A clamp's position sensors, lamp hood and plug go into its housing as one cassette, 3,000 a year, near welding. From the arm's pivot and the housing's seam, the slot is 12 mm wide from x -122 to -36.5; it opens on a pad at y -83.5, which ends at x -91.5, and then on a mounting face at y -80 that must stay clear, with M5 threads at x -121.3, z ±15. Two sensors, 10 x 14 x 5 mm, sit at x -115.6 and -42.7 with their faces at y -61 and M2 screws at y -66 and -72, facing a lug that passes at y -60.3; behind the pad, a hood with one M4 screw at (x -111.9, z 0.5) and a plug with M3 screws at (-106, -18.5) and (-102, -11.5), both with their edge at x -98, must be held, and the sensors' leads and sealing resin must reach the hood.

One moulding can seat everything and close the slot, so I mould it in PA6-GF30, which is stiff enough to hold the sensors' 0.7 mm gap to the lug.

A flange of 33 x 47 x 5 mm sits on the pad and takes the M5 screws. From it a strip runs along the slot. Flush with the mounting face at y -80, it would leave nothing for moulding tolerance and warp, and a strip only 0.1 mm proud would keep the fixture from sitting flat, so its outer face is sunk 0.3 mm, to y -79.7. Inside, a 3.6 mm web carries both sensors on melted-in M2 inserts. Strip and web have 0.2 mm of play in the slot; there is no gasket.

A window through the flange lets the leads into the hood and the resin after them. A lip on the flange's edge locates hood and plug. At 0.5 mm off them it would stand too far away to do so, so its inner face is at x -97.8, which leaves 0.2 mm. Pockets 2.2 mm deep thin the flange from its hidden side. Two of them lie side by side near z 8.6. If the one from z 7 to 21.5 began 2 mm from the M5 screw's hole, at x -116.55, the wall between them would be 0.35 mm, too thin to fill with this plastic, so it starts at x -115.3, which leaves 1.6 mm.

Flange, lip and window have 1° of draft. The step from flange to strip leans 4°, because the mould's halves shut on each other there. The web's insert holes cross the opening direction and need a slide.

CAD program (CadQuery, mm):

```python
"""Sensor carrier."""

import math
import cadquery as cq

REAR_Y = -80
RECESS_X = (-91.5, -36.5)
PAD_Y = -83.5
CRANK = 30
LINK = 30
SLIDE_Y = -30
OVER_CENTRE = 1.5
FULL_OPENING = 120
LUG_AT_X = -72.9
LUG_D = 5
SLOT_SPAN, SLOT_Z = (-122, RECESS_X[1]), 6  # rear slot for the sensor cassette
FLANGE_X, FLANGE_HALF, FLANGE_T = (-126, -93), 23.5, 5
FLANGE_Y = PAD_Y - FLANGE_T
MOULD_DRAFT = 1
SHUT_OFF_DRAFT = 4  # where one half of a mould shuts on the other
LIP_W, LIP_H, LIP_BEVEL = 4.8, 8, (3, 4)
CASSETTE_GAP = 0.2
STRIP_T, WEB_T, WEB_EDGE_Y = 3, 3.6, -61
STRIP_Y = REAR_Y + 0.3  # sunk, so that tolerance and warp don't bring the strip above the mounting face
WEB_Z = -SLOT_Z + CASSETTE_GAP + WEB_T
FLANGE_RIM, FLANGE_CORE, BOSS_WALL = 2, 2.2, 1.6
WINDOW_X, WINDOW_Z = (-107.3, -99.5), (-1.8, 4.6)
RIB_X, RIB_Y, RIB_H = (-95, -55), (-70.8, -69), 4  # keeps the lead of the sensor at x -42.7 away from the lug
CASSETTE_SCREW_X, CASSETTE_SCREW_Z, M5_CLEAR = -121.3, 15, 5.5
HOOD_SCREW_AT = (-111.9, 0.5)
PLUG_SCREWS, M3_CLEAR, M3_SINK = [(-106, -18.5), (-102, -11.5)], 3.4, 6.8
SENSOR, SENSOR_FACE, SENSOR_HOLES_Y = (10, 14, 5), (4, 2), (-66, -72)  # its sensing face is a nose 4 wide at one end
OPEN_SIGNAL_EARLY = 1.5
M2_INSERT = 3
M4_INSERT = 5
INSERT_BOSS_D = 9
INSERT_BOSS_H = 1.5


def polar(length, angle):
    return length * math.cos(math.radians(angle)), length * math.sin(math.radians(angle))


def slide_at(opening):
    """The x of the point on the clamp's slider from which LUG_AT_X is measured, when the arm is open by this angle."""
    x, y = polar(CRANK, -opening)
    return x - math.sqrt(LINK ** 2 - (y - SLIDE_Y) ** 2)


SLIDE_OPEN = slide_at(FULL_OPENING)
SIGNAL_XS = (SLIDE_OPEN + OPEN_SIGNAL_EARLY + LUG_AT_X - LUG_D / 2, CRANK + OVER_CENTRE / 2 + LUG_AT_X + LUG_D / 2)
SENSOR_XS = [round(x + way * (SENSOR[0] - SENSOR_FACE[0]) / 2, 2) for x, way in zip(SIGNAL_XS, (1, -1))]


def rectangle(xs, ys, r):
    return (
        cq.Sketch()
        .push([(sum(xs) / 2, sum(ys) / 2)])
        .rect(xs[1] - xs[0], ys[1] - ys[0])
        .reset()
        .vertices()
        .fillet(r)
    )


def across(y):
    """The plane of x and z at that y, looking to the rear."""
    return cq.Workplane("XZ", origin=(0, y, 0))


RAIL_X = (SLOT_SPAN[0] + CASSETTE_GAP, SLOT_SPAN[1] - CASSETTE_GAP)
RAIL_HALF = SLOT_Z - CASSETTE_GAP
STRIP_FOOT_X = FLANGE_X[1] + (STRIP_Y - PAD_Y) * math.tan(math.radians(SHUT_OFF_DRAFT))  # the step from flange to strip leans
WEB_INSERTS = [(x, y) for x in SENSOR_XS for y in SENSOR_HOLES_Y]
CASSETTE_SCREWS = [(CASSETTE_SCREW_X, s * CASSETTE_SCREW_Z) for s in (1, -1)]

lean = math.tan(math.radians(MOULD_DRAFT))

# flange, with the lip that locates the hood and the plug
flange = (
    across(PAD_Y)
    .placeSketch(rectangle(FLANGE_X, (-FLANGE_HALF, FLANGE_HALF), 1))
    .extrude(FLANGE_T, taper=MOULD_DRAFT)
)
edge = FLANGE_T * lean + 0.1
lip = (
    across(FLANGE_Y)
    .placeSketch(rectangle((FLANGE_X[1] - LIP_W, FLANGE_X[1] - edge), (edge - FLANGE_HALF, FLANGE_HALF - edge), 1))
    .extrude(LIP_H, taper=MOULD_DRAFT)
)
x, y = FLANGE_X[1], FLANGE_Y - LIP_H
bevel = (
    cq.Workplane("XY")
    .polyline([(x, y), (x, y + LIP_BEVEL[1]), (x - LIP_BEVEL[0], y)])
    .close()
    .extrude(FLANGE_HALF, both=True)
)
insert_boss = (
    cq.Workplane("ZX", origin=(HOOD_SCREW_AT[0], PAD_Y, HOOD_SCREW_AT[1]))
    .circle(INSERT_BOSS_D / 2)
    .extrude(INSERT_BOSS_H, taper=MOULD_DRAFT)
)

# the strip that closes the slot, stepping out to the flange
strip = (
    cq.Workplane("XY", origin=(0, 0, -RAIL_HALF))
    .polyline([
        (FLANGE_X[1] - STRIP_T, PAD_Y), (FLANGE_X[1], PAD_Y), (STRIP_FOOT_X, STRIP_Y), (RAIL_X[1], STRIP_Y),
        (RAIL_X[1], STRIP_Y + STRIP_T), (FLANGE_X[1] - STRIP_T, STRIP_Y + STRIP_T),
    ])
    .close()
    .extrude(2 * RAIL_HALF)
    .edges("|Z and <X and >Y")
    .fillet(1)
)

# the web that carries the sensors, with the rib beside the lead
web_top = cq.Workplane("XY", origin=(0, 0, WEB_Z))
web = (
    web_top
    .polyline([
        (RAIL_X[0], PAD_Y), (FLANGE_X[1], PAD_Y), (STRIP_FOOT_X, STRIP_Y), (RAIL_X[1], STRIP_Y),
        (RAIL_X[1] - 0.3, WEB_EDGE_Y), (RAIL_X[0] + 0.3, WEB_EDGE_Y),
    ])
    .close()
    .extrude(-WEB_T)
    .edges("|Z and >Y")
    .fillet(1)
    .copyWorkplane(cq.Workplane("XY", origin=(0, 0, WEB_Z)))
    .pushPoints(WEB_INSERTS)
    .hole(M2_INSERT)
)
rib = (
    cq.Workplane("XY", origin=(0, 0, WEB_Z))
    .placeSketch(rectangle(RIB_X, RIB_Y, 0.5))
    .extrude(RIB_H, taper=MOULD_DRAFT)
)

# its draft: on the underside, and on top between the flange and the flat seat
under, run, seat = WEB_Z - WEB_T, WEB_EDGE_Y + 1 - PAD_Y, STRIP_Y + STRIP_T
under_draft = (
    cq.Workplane("YZ")
    .polyline([(PAD_Y, under), (PAD_Y + run, under), (PAD_Y + run, under + run * lean)])
    .close()
    .extrude(FLANGE_X[0])
)
top_draft = (
    cq.Workplane("YZ", origin=(RAIL_X[0] + 0.1, 0, 0))
    .polyline([(PAD_Y, WEB_Z), (seat, WEB_Z), (PAD_Y, WEB_Z + (seat - PAD_Y) * lean)])
    .close()
    .extrude(FLANGE_X[1] - RAIL_X[0] - 1)
)

# the pockets that open on the flange's seating face
inner, rim = (FLANGE_X[0] + FLANGE_RIM, FLANGE_X[1] - FLANGE_RIM), FLANGE_HALF - FLANGE_RIM
screw, sunk = M5_CLEAR / 2 + FLANGE_RIM, M3_SINK / 2 + BOSS_WALL
pockets = (
    across(PAD_Y)
    .placeSketch(
        rectangle((HOOD_SCREW_AT[0] - M4_INSERT + BOSS_WALL, inner[1]), (SLOT_Z + 1, rim), 1.5),  # a wall away from the last pocket
        rectangle((CASSETTE_SCREW_X + screw, PLUG_SCREWS[0][0] - sunk), (-rim, -SLOT_Z - 1), 1.5),
        rectangle((PLUG_SCREWS[0][0] + sunk, inner[1]), (-rim, PLUG_SCREWS[1][1] - sunk), 1.5),
        rectangle((inner[0], HOOD_SCREW_AT[0] - M4_INSERT), (WEB_Z + 1, CASSETTE_SCREW_Z - screw), 1.5),
    )
    .extrude(FLANGE_CORE)
)

# the way through the flange for the sensors' leads, and for the resin
window_w, window_h = WINDOW_X[1] - WINDOW_X[0], WINDOW_Z[1] - WINDOW_Z[0]
spread = 2 * FLANGE_T * lean
window = (
    cq.Workplane("XZ", origin=(sum(WINDOW_X) / 2, PAD_Y, sum(WINDOW_Z) / 2))
    .rect(window_w, window_h)
    .workplane(offset=FLANGE_T)
    .rect(window_w + spread, window_h + spread)
    .loft(ruled=True)
)

carrier = (
    flange.union(lip)
    .cut(bevel)
    .union(insert_boss)
    .union(strip)
    .union(web)
    .union(rib)
    .cut(under_draft)
    .union(top_draft)
    .cut(pockets)
    .cut(window)
)

# screw holes, from the seating face; this plane takes (z, x)
result = (
    carrier
    .copyWorkplane(cq.Workplane("ZX", origin=(0, PAD_Y, 0)))
    .pushPoints([(z, x) for x, z in CASSETTE_SCREWS])
    .hole(M5_CLEAR)
    .copyWorkplane(cq.Workplane("ZX", origin=(0, PAD_Y, 0)))
    .pushPoints([(z, x) for x, z in PLUG_SCREWS])
    .cskHole(M3_CLEAR, M3_SINK, 90)
    .copyWorkplane(cq.Workplane("ZX", origin=(0, PAD_Y + INSERT_BOSS_H, 0)))
    .pushPoints([HOOD_SCREW_AT[::-1]])
    .hole(M4_INSERT)
)
```
